Each small motor in a surgical arm needs a cap that closes the rear of its housing and holds the shaft's rear bearing in line with the front one. The housing is 48 mm outside and 38 mm inside, with three M2.5 threads on a 43 mm circle in its end face, which is the datum. The bearing is 8 x 16 x 5, and its inner side lies 2.5 mm inside the housing; it takes about 170 N from the cable on the pinion. A brake with a 48 mm flange and the same three holes mounts behind the cap, and its seat on the 6 mm shaft starts 3.5 mm behind the datum. It runs dry, under covers. 600 a year.

Alignment is the whole task, so the spigot and the bearing seat must share one axis. Both face the same way, and are turned in one chucking from 6061 bar. At 170 N strength decides nothing, and aluminium keeps the arm light.

The spigot is 37.96 mm, 0.04 mm under the housing's bore, and 2.5 mm long. The bearing is sunk through it into the cap, which saves length: the flange needs only 4.5 mm outside the housing. Behind the seat a 2 mm lip stops the outer ring. Its 12 mm hole clears the inner ring and lets the shaft's tail through.

The rear face is flat for the brake. Three 2.9 mm holes run right through, so that the same screws clamp brake, cap and housing. They stand midway in the ring between bore and outside, with about 1 mm of metal outside them.

The part in OpenSCAD (millimetres):

```openscad
// Small motor cap. z = 0 is the mounting face at the motor's front; the datum, the housing's rear end face, is at z = -40.5, and the spigot points to +z.

$fn = 96;
eps = 0.01;

SLIP = 0.04;
HOUSED = 0.02;
MOTOR_LIP = 1.5;

// Bearings: bore, outside, width
front = [10, 22, 6];  // 6900
rear = [8, 16, 5];    // 688

stator = [38, 22];
case = 48;
cap_hole = 2.9;  // clearance for M2.5
lead = 4;
edge = 0.3;

wall = -MOTOR_LIP - front[2];  // inside of the front wall
stator_z = wall - 3 - stator[1];
case_z = stator_z - lead - 4;
rear_z = case_z + 2.5;  // the end cap's spigot, and the rear bearing in it
cap_z = rear_z - rear[2] - 2;

// Outside of a bearing's inner ring: the largest shoulder that may touch it.
race = rear[0] + 0.32 * (rear[1] - rear[0]);

lip = round(race + 1.5);
outside = rear[1] - HOUSED / 2;
floor_z = cap_z + 2;
spigot = stator[0] - SLIP;

// The turned shape, with its outside corners broken.
module turned() {
    rotate_extrude()
        polygon([
            [lip / 2, cap_z + edge],
            [lip / 2 + edge, cap_z],
            [case / 2 - edge, cap_z],
            [case / 2, cap_z + edge],
            [case / 2, case_z - edge],
            [case / 2 - edge, case_z],
            [spigot / 2, case_z],
            [spigot / 2, rear_z - edge],
            [spigot / 2 - edge, rear_z],
            [outside / 2 + edge, rear_z],
            [outside / 2, rear_z - edge],
            [outside / 2, floor_z],
            [lip / 2 + edge, floor_z],
            [lip / 2, floor_z - edge]
        ]);
}

module cap_holes() {
    for (k = [0:2])
        rotate([0, 0, 60 + 120 * k])
            translate([(stator[0] + case) / 4, 0, cap_z - eps])
                cylinder(d = cap_hole, h = case_z - cap_z + 2 * eps);
}

difference() {
    turned();
    cap_holes();
}
```
